- Rotor blade for the clockwise rotors (seen from above) of a small camera drone. Two blades share a hub; four per drone, so 400,000 a year.
- Datum: pivot axis as z, top of the hub's post at z = 0. The rotor axis is 5.2 mm away and the partner's pivot 10.4 mm.
- Pivot: a fixed shoulder, 2.2 mm across and 4.0 mm long, under a 3.6 mm head 0.9 mm high. The post is 3.8 mm across.
- The blade must swing freely, so that spin throws it out and a knock pushes it back.
- Each rotor lifts 0.42 N at about 7,700 rpm for about 3.8 mN m, and runs up to 10,400 rpm.
- The drone's body comes within 67 mm of the rotor axis.
- It will hit furniture and hands, and owners replace it themselves.

A blade that hits furniture has to bend before it breaks, so it is moulded in PA6, in a two-plate tool whose parting follows the twist.

The tip is 54 mm from the pivot, which makes a 118 mm rotor and keeps 8 mm from the body. The chord is widest, about 13 mm seen from above, a third of the way out. Pitch falls from 22 degrees near the root to 11 at the tip, because the tip moves faster. The high edge leads for clockwise rotation. Edges are 0.5 mm thick, which fills in the mould and is kinder to fingers than a sharp one.

The eye is 5.6 mm across and 4.4 mm high with a 0.6 mm recess for the screw's head. That leaves 3.8 mm under a 4.0 mm shoulder, so the tightened screw never clamps the blade. The bore is 2.4 mm.

At 10,400 rpm a blade of about 0.6 g, centred 26 mm from the rotor axis, pulls with some 19 N. The root, about 6 mm² beside the eye, sees roughly 3 MPa.

A raised letter B, 3 mm tall and 0.2 mm high, stands on the upper face in mid-chord, 12 mm from the pivot, because owners couldn't safely tell a plain blade from its twin. The anticlockwise rotors carry its mirror image on the same pivot, and a blade fitted to the wrong rotor pushes down instead of lifting, so the drone tips over at take-off. The letter follows the twist and stays below the blade's high edge, and its sides run the way the mould opens. An A of the same size, in the same place on the mirror image, is asked of that blade's designer. The owner's instructions must show that B belongs on the front left and rear right arms.

The model, in CadQuery:

```python
"""Blade B."""

import math
import cadquery as cq

EYE, EYE_HIGH, EYE_BORE, EYE_RECESS = 5.6, 4.4, 2.4, 0.6
PIVOT_HEAD = (3.6, 0.9)
BLADE_EDGE = 0.5
MARK_AT, MARK_HIGH = (12, -0.6), 0.2  # the raised letter's middle, in mid-chord, and its height above the face
MARK = [(-1.1, -1.5), (0.7, -1.5), (1.1, -1.1), (1.1, -0.4), (0.8, 0), (1.1, 0.4), (1.1, 1.1), (0.7, 1.5), (-1.1, 1.5)]  # outline of the B
BLADE = [(1.6, 1.8, -1.8, 1.9, 20, 1.8), (4.5, 4.2, -2.8, 1.9, 22, 1.5), (9, 6.4, -4.6, 1.8, 22, 1.3), (15, 7, -6.3, 1.7, 20, 1.2),
         (23, 6, -7.2, 1.5, 18, 1.1), (32, 4.6, -7.3, 1.1, 16, 1), (41, 3.5, -6.3, 0.5, 14, 0.9), (49, 2.5, -4.2, -0.1, 12, 0.85), (54, 1.7, -2, -0.6, 11, 0.8)]


def tan(degrees):
    return math.tan(math.radians(degrees))


def even(rows, count):
    """Rows at even steps of their first column, on curves that never overshoot the given ones."""
    rates = [[(v - u) / (b[0] - a[0]) for u, v in zip(a, b)] for a, b in zip(rows, rows[1:])]
    slopes = [rates[0], *([2 * p * q / (p + q) if p * q > 0 else 0 for p, q in zip(a, b)] for a, b in zip(rates, rates[1:])), rates[-1]]
    out = []
    for i in range(count):
        s = rows[0][0] + (rows[-1][0] - rows[0][0]) * i / (count - 1)
        k = max(j for j in range(len(rows) - 1) if rows[j][0] <= s)
        h = rows[k + 1][0] - rows[k][0]
        t = (s - rows[k][0]) / h
        out.append([(1 + 2 * t) * (1 - t) ** 2 * a + t * (1 - t) ** 2 * h * p + t * t * (3 - 2 * t) * b + t * t * (t - 1) * h * q
                    for a, b, p, q in zip(rows[k], rows[k + 1], slopes[k], slopes[k + 1])])
    return out


def make_blade_a():
    """For the rotors that turn anticlockwise; the pivot is the z axis."""
    sections = []
    for x, lead, trail, z, pitch, thick in even(BLADE, 15):
        def spot(part, up):
            y = lead + (trail - lead) * part
            return cq.Vector(x, y, z + y * tan(pitch) + up)
        edge = BLADE_EDGE / 2
        upper = [spot(0, edge), spot(0.15, edge + 0.7 * (thick - BLADE_EDGE)), spot(0.4, thick - edge), spot(0.7, edge + 0.65 * (thick - BLADE_EDGE)), spot(1, edge)]
        lower = [upper[-1], spot(1, -edge), spot(0, -edge), upper[0]]
        sections.append(cq.Wire.assembleEdges([cq.Edge.makeSpline(upper, parameters=[0, 0.15, 0.4, 0.7, 1]),
                                               *(cq.Edge.makeLine(a, b) for a, b in zip(lower, lower[1:]))]))
    return (
        cq.Workplane("XY")
        .circle(EYE / 2)
        .extrude(EYE_HIGH)
        .edges("%CIRCLE")
        .chamfer(0.25)
        .union(cq.Solid.makeLoft(sections))
        .copyWorkplane(cq.Workplane("XY", origin=(0, 0, EYE_HIGH)))
        .cboreHole(EYE_BORE, PIVOT_HEAD[0] + 0.3, EYE_RECESS)
    )


def make_blade_b():
    """For the rotors that turn clockwise, with its letter."""
    plain = make_blade_a().mirror("XZ")
    letter = (
        cq.Workplane("XY")
        .center(*MARK_AT)
        .polyline(MARK)
        .close()
        .rarray(1, 1.25, 1, 2)
        .rect(1.2, 0.75)
        .extrude(8)
    )
    # the blade itself, lifted and cut to the letter, so that the letter follows the twist
    raised = letter.intersect(plain.translate((0, 0, MARK_HIGH)))
    return plain.union(raised)


result = make_blade_b()
```
